Needed: a part that closes the back of a lathe chuck and keeps its scroll from moving backward. Take the end face of the chuck's hub as datum, positive into the chuck.

The hub is 50 mm outside with a 30 mm bore and has three M4 threads on a 41.5 mm circle at 0, 120 and 240 degrees, 11 deep, for M4 x 12 cap screws. The cavity around it is 94 mm across. The scroll's flat back lies at 19 mm, between radii of 25 and 33 mm, and needs about 0.05 mm clearance. Three pinions stand radially at 60, 180 and 300 degrees, axes at 9 mm. Their 11 mm pilots reach out to radius 33; beyond that their teeth sweep down to -2.65 mm. Behind, the mounting flange begins at -8.5 mm.

A 25 mm bar passes through. Keep chips off the gears. 600 a year.

Plate and skirt in one piece suit a small iron sand casting, turned on the working faces. Iron also runs well against the greased steel scroll.

The plate is 93.8 mm across, which nearly fills the cavity and keeps chips out. It lies from -8 to -3 mm: 0.5 mm clear of the flange and just under the pinions' teeth. In the middle it thickens to 8 mm and rests on the hub, with screw heads sunk 4.5 mm so that none touches the flange.

The skirt, 50.2 mm inside and 60 mm outside, slips over the hub and ends at 18.95 mm, leaving the scroll its 0.05 mm. It also shields the hub from chips. Three notches, 12 mm wide and open toward the scroll, pass the pinions' pilots. Being open, they let the cover go on after the pinions are in, and a plain end mill can cut them.

CAD program (CadQuery, mm):

```python
"""Chuck cover. Closes the body; the notched skirt keeps the scroll forward.

Heights count from 12 mm behind the hub's end face, positive into the chuck.
"""

import cadquery as cq

BORE = 30
RECESS_DEPTH = 4
CAVITY_D = 94
HUB_D = 50
HUB_END = 12
JAW_ANGLES, PINION_ANGLES = (0, 120, 240), (60, 180, 300)
COVER_T, COVER_PLAY, SKIRT_D, NOTCH_W, NOTCH_FLOOR = 5, 0.2, 60, 12, 15
SCREW_CIRCLE = 41.5
SCREW_HOLE = 4.5
SCREW_SINK = (7.5, 4.5)
SCROLL_BACK = 31
END_PLAY = 0.05

rim, seat, top = (CAVITY_D - COVER_PLAY) / 2, (HUB_D + COVER_PLAY) / 2, SCROLL_BACK - END_PLAY
cover = (
    cq.Workplane("XZ")
    .polyline([(BORE / 2, RECESS_DEPTH), (rim, RECESS_DEPTH), (rim, RECESS_DEPTH + COVER_T), (SKIRT_D / 2, RECESS_DEPTH + COVER_T),
               (SKIRT_D / 2, top), (seat, top), (seat, HUB_END), (BORE / 2, HUB_END)])
    .close()
    .revolve(360, (0, 0, 0), (0, 1, 0))
)
notches = (
    cq.Workplane("XY", origin=(0, 0, NOTCH_FLOOR))
    .polarArray(0, PINION_ANGLES[0], 360, len(PINION_ANGLES))
    .box(SKIRT_D, NOTCH_W, top, centered=(False, True, False))
)
cover = cover.cut(notches)
cover = (
    cover.faces("<Z")
    .workplane(origin=(0, 0, RECESS_DEPTH))
    .polarArray(SCREW_CIRCLE / 2, JAW_ANGLES[0], 360, len(JAW_ANGLES))
    .cboreHole(SCREW_HOLE, SCREW_SINK[0], SCREW_SINK[1])
)

result = cover
```
